This shaft takes the drive to a steered, sprung wheel on a camera dolly. All distances run inward from the centre of its outer joint.

- Outer joint: a cup with a 17 mm bore, its mouth at 5 mm and its floor 9 mm on the other side of the centre. A 4 mm cross pin runs through the cup and through a bronze barrel, 9 mm in diameter and 14 mm long, that turns in your part. The joint tilts up to 29 degrees.
- Inner end: it slides in a sleeve with a 10 mm bore, 40 mm deep, whose mouth is at 104 mm. Slots in the sleeve drive a 4 x 16 mm pin at 112 mm, which lies parallel to the cross pin when the joint is straight; this keeps the joint at the sleeve's far end in phase with the outer one. The suspension asks 1.5 mm of sliding.
- Two grease boots clamp on 12 mm seats at 23.5 and 91.5 mm, with beads 5 mm wide and 0.7 mm high.

It carries 6 N m at most, in either direction. Quantity: 200 a year.

The joint's tilt decides the outer end. A 16.97 mm ball fits the cup, and behind it the shaft narrows to an 8 mm neck, which clears the cup's mouth by about 1 mm at 29 degrees. The neck is the thinnest full section: 16 x 6,000 / (π x 8³) = 60 MPa of shear, easy for 42CrMo4. A 2.2 mm radius leads from neck to ball.

A 9 mm hole through the ball holds the barrel. A 4.2 mm slot across it lets the cross pin swing with the joint.

From 19.5 mm on, the shaft is 12 mm thick, with a groove for each boot's bead. At 100 mm it steps down to 9.95 mm, which slides in the sleeve and stands 36 mm deep in it. The step stays 4 mm outside the mouth and the end 4 mm off the bore's floor, against 1.5 mm of travel. The slide pin is pressed into a 3.98 mm hole.

It is turned, then cross-drilled and slotted, and blackened.

The model, in FreeCAD:

```python
"""Half shaft. Z runs inward from the centre of the outer joint; KINGPIN_Y (that centre), SLEEVE_END_Y and SLIDE_PIN_Y are measured outward from the vehicle's middle"""

import math
import FreeCAD as App
import Part
from FreeCAD import Vector

FIT = 0.03  # comes off a spigot or pin that slips into its bore
PRESS = 0.02  # comes off a seat that a dowel is pressed into
RUN = 0.05  # comes off a journal that turns in a plain bore
KINGPIN_Y = 236
CUP_BORE = 17
BARREL_D = 9
JOINT_PIN = 4
SLEEVE_END_Y = 132
SLIDE_D = 10
SLIDE_L = 36
SLIDE_PIN_Y = 124
BOOT_GROOVE = (5, 0.7)
SLIDE_COLLARS = (-21.5, 12.5)
OUTER_COLLARS = (-6, 23.5)
X, Y, Z = Vector(1, 0, 0), Vector(0, 1, 0), Vector(0, 0, 1)


def stepped(*steps):
    """The flank of a turned piece from steps (diameter, start, end, chamfer at start, chamfer at end)."""
    flank = []
    for diameter, start, end, *breaks in steps:
        first, last = (*breaks, 0, 0)[:2]
        r, way = diameter / 2, math.copysign(1, end - start)
        flank += [(r - first, start), (r, start + way * abs(first))] if first else [(r, start)]
        flank += [(r, end - way * abs(last)), (r - last, end)] if last else [(r, end)]
    return flank


def boot_groove(diameter, middle):
    """The step of a shaft in which a boot's bead lies."""
    width, depth = BOOT_GROOVE
    return (diameter - 2 * depth, middle - width / 2, middle + width / 2)


def boot_seat(diameter, start, end, middles, first=0, last=0):
    """The steps of a shaft with a groove for a boot at each of middles, and the chamfers at its ends."""
    steps = []
    for groove in (boot_groove(diameter, middle) for middle in middles):
        steps += [(diameter, start, groove[1], first), groove]
        start, first = groove[2], 0
    return steps + [(diameter, start, end, 0, last)]


SHAFT_GROOVES = [OUTER_COLLARS[1], KINGPIN_Y - SLEEVE_END_Y - SLIDE_COLLARS[1]]
SHAFT_D, NECK_D, NECK_R, NECK_L, BALL_R, BALL_TIP, BALL_SLOT = 12, 8, 2.2, (16, 24), (CUP_BORE - FIT) / 2, 7.5, (4.2, 6.6)
SHAFT_SHOULDER = 19.5  # where the half shaft's neck has grown to its full size
SHAFT_L = KINGPIN_Y - SLEEVE_END_Y + SLIDE_L
PLUNGE = 4


def ball_end(*steps):
    """A slotted ball with a barrel bore at the origin; steps run on from its neck."""
    root = Vector(NECK_D / 2, 0, math.sqrt((BALL_R + NECK_R) ** 2 - (NECK_D / 2 + NECK_R) ** 2))
    tip = Vector(math.sqrt(BALL_R**2 - BALL_TIP**2), 0, -BALL_TIP)
    centre = root + X * NECK_R
    blend = centre * (BALL_R / (BALL_R + NECK_R))
    middle = centre + ((root - centre) + (blend - centre)).normalize() * NECK_R
    flank = [Vector(r, 0, z) for r, z in stepped(*steps)]
    sides = Part.makePolygon([root, Vector(NECK_D / 2, 0, NECK_L[0]), *flank, Vector(0, 0, flank[-1].z), Vector(0, 0, -BALL_TIP), tip])
    ball = Part.Arc(tip, Vector(BALL_R, 0, 0), blend).toShape()
    neck = Part.Arc(blend, middle, root).toShape()
    profile = Part.Face(Part.Wire(sides.Edges + [ball, neck]))
    body = profile.revolve(Vector(0, 0, 0), Z, 360)

    width, depth = BALL_SLOT
    r, start = width / 2, -BALL_R - 1
    left, right = Vector(start, -r, depth - r), Vector(start, r, depth - r)
    sides = Part.makePolygon([left, Vector(start, -r, -12), Vector(start, r, -12), right])
    top = Part.Arc(right, Vector(start, 0, depth), left).toShape()
    slot = Part.Face(Part.Wire(sides.Edges + [top])).extrude(X * (2 * BALL_R + 2))
    bore = Part.makeCylinder(BARREL_D / 2, 2 * BALL_R + 2, Vector(0, -BALL_R - 1, 0), Y)
    return body.cut(slot).cut(bore)


step = SHAFT_L - SLIDE_L - PLUNGE
part = ball_end(*boot_seat(SHAFT_D, SHAFT_SHOULDER, step, SHAFT_GROOVES, 0, 0.8), (SLIDE_D - RUN, step, SHAFT_L, 0, 0.8))
pin_hole = Part.makeCylinder((JOINT_PIN - PRESS) / 2, SLIDE_D, Vector(-SLIDE_D / 2, 0, KINGPIN_Y - SLIDE_PIN_Y), X)

result = part.cut(pin_hole)
Part.show(result)
```
